- Two of these tie together the side walls of a child's wooden kit car, so 60,000 are needed a year.
- Measured from the middle of the part's top edge, the side walls stand at 19.5 mm to left and right. They are of 2.5 mm sheet and 10 mm high, with top edges level with this part's.
- Each wall has a notch in its top edge for this part, 2.7 mm wide and 3 mm deep.
- A 2.5 mm deck is laid on afterwards. It has an opening above each wall, 8.2 mm along this part and 2.7 mm across it.
- Tyres start 34.6 mm from the middle; the floor is 20 mm below the top edge.
- A child pushes the frame together with the fingers. It must then stand by itself, without glue, until the deck closes it.

The frame has to hold before anything locks it, yet go together with finger force. A notch cut tight over its whole depth would do neither reliably, since sheet thickness varies.

I make the notches 2.7 mm wide, which is loose, and 7 mm deep from below, so that they meet the walls' 3 mm notches with all edges flush. A 0.2 mm slit on each side of a notch, equally deep, frees a finger 2.3 mm wide. Near the fingers' tips two round nibs stand 2.4 mm apart. Only these grip the 2.5 mm wall; the fingers give by 0.05 mm each. The mouths are rounded to 1.5 mm to lead the wall in.

Slits this fine call for a laser, and 2.5 mm plywood fits both the wall notches and the deck. Tabs 8 mm long and 2.5 mm high rise into the deck above each wall. At 58 mm long, the part leaves 9.5 mm of wood outside each wall's middle and stays 5.6 mm clear of the tyres.

The model, in build123d:

```python
"""Cross member."""

from math import hypot
from build123d import *

PLY = 2.5
SLOT_PLAY = 0.2  # of a wall in its notch
RAIL_PITCH = 39
CROSS_L = 58
CROSS_H = 10
CROSS_TAB = 8
FOOT_R = 1.5  # lower corners, and the notches' mouths
HALVING = 3  # depth of the rails' notches
FINGER_W, SLIT_W = 2.5, 0.2  # a slit each side of a cross member's notch, and as deep, leaves two spring fingers
NIB_R, NIB_AT, NIB_GAP = 1, 2.2, 2.4  # only a nib near each finger's tip grips the rail, and dents a thick one at 10 N
LEAD_IN = 0.3  # chamfer at the tabs' upper corners
RAIL_Y = (-RAIL_PITCH / 2, RAIL_PITCH / 2)
HANG = Align.CENTER, Align.MAX
STAND = Align.CENTER, Align.MIN


def corners(sketch, *points):
    return [min(sketch.vertices(), key=lambda v: hypot(v.X - x, v.Y - y)) for x, y in points]


notch, depth = PLY + SLOT_PLAY, CROSS_H - HALVING
with BuildPart() as cross:
    with BuildSketch() as outline:
        Rectangle(CROSS_L, CROSS_H, align=HANG)
        fillet(outline.vertices().group_by(Axis.Y)[0], FOOT_R)
        with GridLocations(RAIL_PITCH, 0, 2, 1):
            Rectangle(CROSS_TAB, PLY, align=STAND)
        chamfer(outline.vertices().group_by(Axis.Y)[-1], LEAD_IN)
        with Locations(*[(y, -CROSS_H) for y in RAIL_Y]):
            Rectangle(notch, depth, align=STAND, mode=Mode.SUBTRACT)
            with GridLocations(PLY + 2 * FINGER_W, 0, 2, 1):
                Rectangle(SLIT_W, depth, align=STAND, mode=Mode.SUBTRACT)
        fillet(corners(outline, *[(y + s * notch / 2, -CROSS_H) for y in RAIL_Y for s in (-1, 1)]), FOOT_R)
        with Locations(*[(y, NIB_AT - CROSS_H) for y in RAIL_Y]), GridLocations(NIB_GAP + 2 * NIB_R, 0, 2, 1):
            Circle(NIB_R)
    extrude(amount=PLY)

result = cross.part
```
